A drone's camera head tilts between the two arms of a yoke. A motor holds its left side; this piece carries the right.

Heights count from the yoke arm's inner face. The arm has three holes for M1.6 screws on a 16 mm circle, at 60°, 180° and 300°, and a hollow dowel, 10 mm outside and 8.2 mm inside, pressed in from outside once the head is in place, that then stands 1 mm proud. The head's face is at 8.5 mm. A 6 × 10 × 3 mm ball bearing is set flush in it. A peg on the head, 2.4 mm across and 2.2 mm long, circles at 8 mm radius. With the head level it points aft, which is 0° for the holes too. Seen from the head, it runs 140° anticlockwise and 113° clockwise from there; it must be stopped at both ends of these 253° of tilt, to save the wires.

The head's wires pass through the axis and need a 4 mm way. The head, about 155 g, must go in between the yoke's fixed arms at assembly. 20,000 a year.

The piece has to be concentric from dowel to bearing, so it is turned from 6061-T6 in line with its 4 mm bore.

A 23 mm body, 8 mm long, leaves 0.5 mm to the head. A 10 mm recess, 1 mm deep, fits the dowel, and a cone behind it leads the wires into the bore without an edge. Three M1.6 threads take the yoke's screws.

The 6 mm journal reaches through the bearing and has no shoulder against it. At assembly the piece slides toward the head until the peg touches bottom, which gives 0.3 mm to get past the yoke's arm. The screws then draw it out onto the dowel.

The stop is a milled groove, 3 mm wide and 2 mm deep, along 250° of the 16 mm circle. The peg's 0.6 mm of play gives the last few degrees. Anodising protects the surface.

The model, in CadQuery:

```python
"""Idler. It carries the head's right side. Its journal has no shoulder: pushed in, it lets the head into the yoke with 0.3 to spare, and its screws draw it out again."""

import math
import cadquery as cq

TILT_RANGE = (-140, 113)
TILT_GROOVE = (3, 2)
GIMBAL_D, GIMBAL_T, GIMBAL_PCD, GIMBAL_BORE, GIMBAL_THREAD = 23, 8.5, 16, 4, 1.6
IDLER_BEARING = (6, 10, 3)
IDLER_MOUTH = 8
IDLER_GAP = 0.5
AXIS_PILOT = (10, 1)


def on_circle(d, count=3, first=0):
    return [(d / 2 * math.cos(a), d / 2 * math.sin(a)) for a in (math.radians(first + 360 * k / count) for k in range(count))]


def tapped(d, depth):
    """What drills take out; a tapped hole has 0.8 of core hole beyond its thread."""
    r = d / 2
    return turned([(0, 0), (r, 0), (r, depth), (0.8 * r, depth), (0.8 * r, depth + 0.8), (0, depth + 0.8 + 0.48 * r)])


def turned(profile):
    """A solid of revolution about z, from (radius, height) points."""
    return cq.Workplane("XZ").polyline(profile).close().revolve(360, (0, 0, 0), (0, 1, 0))


GIMBAL_SCREWS = on_circle(GIMBAL_PCD, first=60)
IDLER_LENGTH = GIMBAL_T + IDLER_BEARING[2] + 0.3
IDLER_OUTSIDE = [(IDLER_BEARING[0] / 2 - 0.3, IDLER_LENGTH), (IDLER_BEARING[0] / 2, IDLER_LENGTH - 0.3), (IDLER_BEARING[0] / 2, GIMBAL_T - IDLER_GAP), (GIMBAL_D / 2 - 0.5, GIMBAL_T - IDLER_GAP), (GIMBAL_D / 2, GIMBAL_T - 1)]
IDLER_LEAD_IN = [(GIMBAL_D / 2 - 0.4, 0), (GIMBAL_D / 2, 0.4)]
IDLER_RECESS = [(AXIS_PILOT[0] / 2, 0), (AXIS_PILOT[0] / 2, AXIS_PILOT[1]), (IDLER_MOUTH / 2, AXIS_PILOT[1])]
GROOVE_ENDS = (1.5 - TILT_RANGE[1], -TILT_RANGE[0] - 1.5)  # the peg's play makes up the rest

idler = turned(IDLER_LEAD_IN + IDLER_OUTSIDE[::-1] + [(GIMBAL_BORE / 2 + 0.3, IDLER_LENGTH), (GIMBAL_BORE / 2, IDLER_LENGTH - 0.3), (GIMBAL_BORE / 2, AXIS_PILOT[1] + (IDLER_MOUTH - GIMBAL_BORE) / 2)] + IDLER_RECESS[::-1])

groove_angles = (GROOVE_ENDS[0], sum(GROOVE_ENDS) / 2, GROOVE_ENDS[1])
outer = [on_circle(GIMBAL_PCD + TILT_GROOVE[0], 1, a)[0] for a in groove_angles]
inner = [on_circle(GIMBAL_PCD - TILT_GROOVE[0], 1, a)[0] for a in groove_angles]
groove = (
    cq.Workplane("XY", origin=(0, 0, GIMBAL_T - IDLER_GAP))
    .moveTo(*outer[0])
    .threePointArc(outer[1], outer[2])
    .tangentArcPoint(inner[2], relative=False)
    .threePointArc(inner[1], inner[0])
    .tangentArcPoint(outer[0], relative=False)
    .close()
    .extrude(-TILT_GROOVE[1])
)
idler = idler.cut(groove)

for x, y in GIMBAL_SCREWS:
    idler = idler.cut(tapped(GIMBAL_THREAD, 3.5).translate((x, y, 0)))

result = idler
```
